Two legs hold a fuel tank above a mower's engine bed; design one that serves on either side. 800 a year.

Heights are from the bed's top, distances from the tank's centreline. The tank's ears rest at 245 mm and have holes for two M6 bolts, 64 mm apart fore and aft, 180 mm out. The ears are 94 mm long. Between them the tank's seam comes out to 156 mm, and an alternator sits underneath, so the space between the legs must stay clear. The leg is welded to the bed, which is flat to 250 mm out.

Full, the tank weighs 5 kg. Count on 5 g of shaking in any direction, about 125 N a leg. A separate upright gusset, 215 mm high, will brace the middle of the leg's outer face against sideways load. Petrol, rain and vibration.

I fold one strip of 3 mm S235 into a C: a foot on the bed, an upright, and a flange under the tank's ears. The C opens outward, because tank and alternator fill the inside. The upright stands 158 mm from the centreline, 2 mm clear of the seam, and the two 6.6 mm holes lie 22 mm further out.

The leg is 100 mm wide, a little more than the ears. Fore and aft that makes it very stiff: 125 N at 245 mm gives only 6 MPa. Sideways, bare 3 mm sheet would see about 200 MPa and flutter, so it relies on the gusset, which supports all but the top 30 mm. Both flanges are 34 mm long, enough for the bolts above and for a good weld below. Laser cut, two bends, the same part left and right.

The model, in build123d:

```python
"""Tank leg. z = 0 is the bed's top; y = 0 is the upright's inner face, 158 mm from the tank's centreline, and y runs outward.
BED_TOP and TANK_SEAM are heights above the ground; the ears' underside lies 2 mm below TANK_SEAM."""

from build123d import *

RIGHT, LEFT = SIDES = (-1, 1)  # sizes across the machine are given from its middle, and hold for both sides
CLEAR = {3: 3.4, 4: 4.5, 5: 5.5, 6: 6.6, 8: 9, 10: 11, 12: 13.5, 20: 20.5}  # clearance holes
BED_TOP = 258
TANK_SEAM = 505
TANK_LEG_Y, TANK_LEG_W, TANK_LEG_T, TANK_BOLT_Y, TANK_BOLT_X = 158, 100, 3, 180, 32


def outline(corners):
    """A face through corners (x, y) or (x, y, radius)."""
    points = [tuple(c[:2]) for c in corners]
    area = sum(a[0] * b[1] - a[1] * b[0] for a, b in zip(points, points[1:] + points[:1]))
    with BuildSketch() as face:
        Polygon(*(points if area > 0 else points[::-1]), align=None)
        for x, y, radius in (c for c in corners if len(c) > 2 and c[2]):
            fillet(face.vertices().sort_by_distance((x, y, 0))[0], radius)
    return face.sketch


def folded(line, t, r):
    """The section of a sheet folded along line, its thickness to the left, with inside radius r."""
    points = [Vector(p) for p in line]
    lefts = [Vector(a.Y - b.Y, b.X - a.X).normalized() for a, b in zip(points, points[1:])]
    near, far = [], []
    for k, p in enumerate(points):
        a, b = lefts[max(k - 1, 0)], lefts[min(k, len(lefts) - 1)]
        q, turn = p + (a + b) * (t / (1 + a.dot(b))), a.cross(b).Z
        radii = (0, 0) if abs(turn) < 1e-9 else (r + t, r) if turn > 0 else (r, r + t)
        near.append((p.X, p.Y, radii[0]))
        far.append((q.X, q.Y, radii[1]))
    return outline(near + far[::-1])


high, out = TANK_SEAM - 2 - BED_TOP, TANK_BOLT_Y - TANK_LEG_Y
with BuildPart() as leg:
    extrude(Plane.YZ * folded([(out + 12, high), (0, high), (0, 0), (out + 12, 0)], TANK_LEG_T, TANK_LEG_T), TANK_LEG_W / 2, both=True)
    with Locations(*[(s * TANK_BOLT_X, out, high) for s in SIDES]):
        Hole(CLEAR[6] / 2, TANK_LEG_T)

result = leg.part
```
